This part joins a robot's last wrist joint to a force sensor and houses the tool's electronics. Z is 0 at the tool face; the arm is toward −Z.

- Wrist coupling: band face at −52.9 mm. Mating collar: bore 50.4 mm, crest 60.8 mm, 15 pitches of 30° teeth, none on X. V-clamp: 15° flanks, 1.9 mm from the middle at the crest, under an 8.5 mm band.
- Sensor: seats at −17.5 mm with a 58.9 mm pilot 2 mm long. It is 75 mm across, with six M3 threads on a 33.6 mm radius from 30° on, and a 3 mm dowel on X at the same radius. Screws can't come from the tool side.
- Circuit board: 56 mm across, with parts and plugs back to −40 mm.
- M8 × 0.5 connector, pointing along X at −32 mm, and an M3 port beside it.
- Up to 53 Nm when a wrist brake slips.
- Splashes.
- 4,000 a year.

The board needs a round room and the sensor a round seat, so the part is a thick sleeve. It is forged in 6061-T6, turned from both ends, milled and drilled. It is 75 mm outside, flush with the sensor, and 59 mm inside down to −41 mm.

The 8 mm wall carries the six sensor screws. They enter from the wrist's side through 6 mm counterbores, which just clear the clamp flange's crest, and their heads end up hidden behind the clamp. M3 × 25 screws pass 20 mm of wall and grip 5 mm of sensor. The dowel stands in a slot 0.6 mm longer than itself, so it only clocks the sensor while the pilot centres it.

A flat 35.5 mm from the axis gives connector and port screw a face to seal on. At the sensor's seat, splashes would creep between bare faces to the board, so a thin film of flange sealant is spread all round the 8 mm wide seat before the sensor is screwed on. It also covers the 1.9 mm of seat inside the screw holes, since these are open toward the clamp. Whoever takes the sensor off cleans both faces and spreads a new film. At the clamp groove, 56.4 mm outside and 50.4 mm inside, 53 Nm gives about 8 MPa. Fourteen teeth and one gap fix the position.

The model, in CadQuery:

```python
"""Tool flange."""

from math import radians, tan
import cadquery as cq

TOOL_FACE = 99.6  # from the axis of wrist 2
EDGE = 0.3  # edge break
LEAD = 0.5  # lead-in chamfer
CLEAR = {2: 2.4, 2.5: 2.9, 3: 3.4, 4: 4.5, 5: 5.5, 6: 6.6}
DOWEL = 3
DOWEL_SLOT = (0.02, 0.6)  # beside a pilot, a dowel stands in a radial slot that is so much wider and longer
VEE = tan(radians(15))  # each flank of a clamp's 30 degree groove
TOOTH_FLANK = 30  # from the flange's face
TOOTH_PLAY = 0.2  # over the teeth's tips and between the faces, so that the flanks alone bear

# The coupling's toothed rim. Radii; heights run from the rim's back toward the tool
neck = 37.5
band = 8.5  # width
crest = 30.4
root = 28.2
bore = 25.2
flange = 1.9  # from the band's middle to a flank, at the crest
teeth = (15, 0.9)  # count, height

PORT_SCREW = (3, 4, 5.8, 0.4, 2.8)  # closes a port on each neck: thread, length, spot face and its depth, behind the band
output = 46.7  # the output flange's shoulder, below the port's axis
TOOL_LENGTH = TOOL_FACE - output
TOOL_ROOM = (29.5, 41)  # open toward the force sensor, which carries the tool board: radius, its end behind the tool face
FORCE_SENSOR = (17.5, TOOL_ROOM[0], 2)  # from the tool face to the ring's back, its pilot's radius and length
FORCE_SCREWS = (6, 33.6, 25, 5, 6)  # M3, through the flange's wall from under its clamp: count, radius, long, engaged, counterbore; the ring's dowel is on X
FORCE_DOWEL = (8, 12.5)  # long; radius of the one in the hub
TOOL_FLAT = (35.5, 15, 32)  # from the axis, wide, behind the face
TOOL_SOCKET = (8, 0.5, 6)  # thread, pitch, long

back = -TOOL_LENGTH
shoulder = back + band
middle = back + band / 2
tips = middle - teeth[1]
face = -FORCE_SENSOR[0]
room, deep = TOOL_ROOM
FORCE_SEAT = FORCE_SCREWS[3] - FORCE_SCREWS[2] - FORCE_SENSOR[0]
PEG_HOLE = FORCE_DOWEL[0] / 2
flat, wide, behind = TOOL_FLAT


def flank(radius):
    return flange + VEE * (crest - radius)


# the sensor's seat gets a film of flange sealant at assembly, inside the screw holes too
body = (
    cq.Workplane("XZ")
    .moveTo(bore, tips)
    .lineTo(crest, tips)
    .lineTo(crest, shoulder)
    .lineTo(neck, shoulder)
    .lineTo(neck, face - EDGE)
    .lineTo(neck - EDGE, face)
    .lineTo(room + LEAD, face)
    .lineTo(room, face - LEAD)
    .lineTo(room, -deep + 1)
    .tangentArcPoint((room - 1, -deep), relative=False)
    .lineTo(bore + LEAD, -deep)
    .lineTo(bore, -deep - LEAD)
    .close()
    .revolve(360, (0, 0, 0), (0, 1, 0))
)

# Screws and dowel of the force sensor
count, radius, long = FORCE_SCREWS[:3]
counterbores = (
    cq.Workplane("XY", origin=(0, 0, FORCE_SEAT - band))
    .polarArray(radius, 180 / count, 360, count)
    .circle(FORCE_SCREWS[4] / 2)
    .extrude(band)
)
clearances = (
    cq.Workplane("XY", origin=(0, 0, FORCE_SEAT))
    .polarArray(radius, 180 / count, 360, count)
    .circle(CLEAR[3] / 2)
    .extrude(long)
)
dowel_slot = (
    cq.Workplane("XY", origin=(radius, 0, face))
    .slot2D(DOWEL + DOWEL_SLOT[1], DOWEL + DOWEL_SLOT[0])
    .extrude(-PEG_HOLE - 0.5)
)
body = body.cut(counterbores).cut(clearances).cut(dowel_slot)

# Flat with the tool's socket and the port
slab = cq.Workplane("XY").box(5, 40, wide).translate((flat + 2.5, 0, -behind))
socket = cq.Workplane("YZ", origin=(flat + 0.5, 0, -behind)).circle(TOOL_SOCKET[0] / 2).extrude(-7.5)
port = cq.Workplane("YZ", origin=(flat + 0.5, 9, -behind)).circle(PORT_SCREW[0] / 2).extrude(-9.5)
body = body.cut(slab).cut(socket).cut(port)

# Clamp groove behind the rim
far = crest + 1
clamp_groove = (
    cq.Workplane("XZ")
    .polyline([(root, shoulder), (root, middle + flank(root)), (far, middle + flank(far)), (far, shoulder)])
    .close()
    .revolve(360, (0, 0, 0), (0, 1, 0))
)
body = body.cut(clamp_groove)

# Pointed ridges along the radius: they centre the coupling and carry its torque.
tooth_foot = (teeth[1] + TOOTH_PLAY) / tan(radians(TOOTH_FLANK))
half = tooth_foot + 1 / tan(radians(TOOTH_FLANK))
ridge = (
    cq.Workplane("YZ", origin=(bore - 2, 0, 0))
    .polyline([(-half, middle + 1), (half, middle + 1), (0, tips - TOOTH_PLAY)])
    .close()
    .extrude(crest - bore + 4)
)
gaps = (
    cq.Workplane("XY", origin=(0, 0, tips - 1))
    .circle(crest + 1)
    .circle(bore - 1)
    .extrude(middle - tips + 1)
)
# The tooth on X and its notch are left out, so that a coupling shuts in one position only.
for k in range(1, teeth[0]):
    gaps = gaps.cut(ridge.rotate((0, 0, 0), (0, 0, 1), k * 360 / teeth[0]))

result = body.cut(gaps)
```
